Two rubber hoses, one for vacuum and one for inert gas, connect to a laboratory valve. This part is the connector for either hose.

- Its root meets the valve's glass neck end to end: 8 mm outside, 4 mm bore. Measure lengths from there.
- The hose has 8 mm bore and is pushed on about 15 mm by hand, with up to 30 N.
- It must hold the hose at full vacuum and at 0.4 bar.
- The tip may reach 30 mm from the root.
- Inert gas and solvent vapour pass through; the autoclave runs at 121 °C.
- 2,000 a year, two to each valve.

An 8 mm hose would slide off a plain 8 mm tube, so the connector needs ridges that stretch the rubber. There are two, 4.5 mm apart, each about 8.8 mm across once rounded, which stretches the hose by a tenth. A groove behind each lets the rubber close in again.

From the front ridge a 9 mm nose narrows to 6.5 mm, so the hose starts loose and stretches gradually. At 25 mm long, the part takes both ridges within the 15 mm of hose.

It is borosilicate glass 3.3, because it is fused to a glass neck. The ridges are rolled hot over a pin that keeps the 4 mm bore open, which asks for rounded crests and grooves. The tip is fire-polished round, inside and out, so it does not cut the rubber. The push of 30 N puts only about 1 MPa into the groove.

The model, in OpenSCAD:

```openscad
// Hose barb.

$fn = 96;
eps = 0.01;

BARB_D = 8;
BARB_BORE = 4;
BARB_L = 25;
CREST_D = 8.9;
GROOVE_D = 7;
TIP_D = 6.5;
CREST_R = 0.6;
NOSE_L = 9;
CREST_PITCH = 4.5;
CREST_BACK = 1.2;

CRESTS = [BARB_L - NOSE_L - CREST_PITCH, BARB_L - NOSE_L];

// The wall runs on below z = 0, so that trimming it there leaves a sharp foot.
FOOT = 2 * CREST_R;
BARB_OUTER = [
    [BARB_D / 2, -FOOT],
    [BARB_D / 2, CRESTS[0] - 2 * CREST_BACK],
    for (z = CRESTS) each [[GROOVE_D / 2, z - CREST_BACK], [CREST_D / 2, z]],
    [TIP_D / 2, BARB_L]
];

// Rounds the outer corners of a profile.
module round_outer(r) {
    offset(r = r) offset(delta = -r) children();
}

// Rounds the inner corners of a profile.
module round_inner(r) {
    offset(r = -r) offset(delta = r) children();
}

module barb_wall() {
    intersection() {
        round_outer(CREST_R)
            round_inner(CREST_R)
                polygon(concat(
                    BARB_OUTER,
                    [[BARB_BORE / 2, BARB_L], [BARB_BORE / 2, -FOOT]]
                ));
        square([CREST_D, BARB_L + eps]);
    }
}

module barb() {
    rotate_extrude() barb_wall();
}

barb();
```
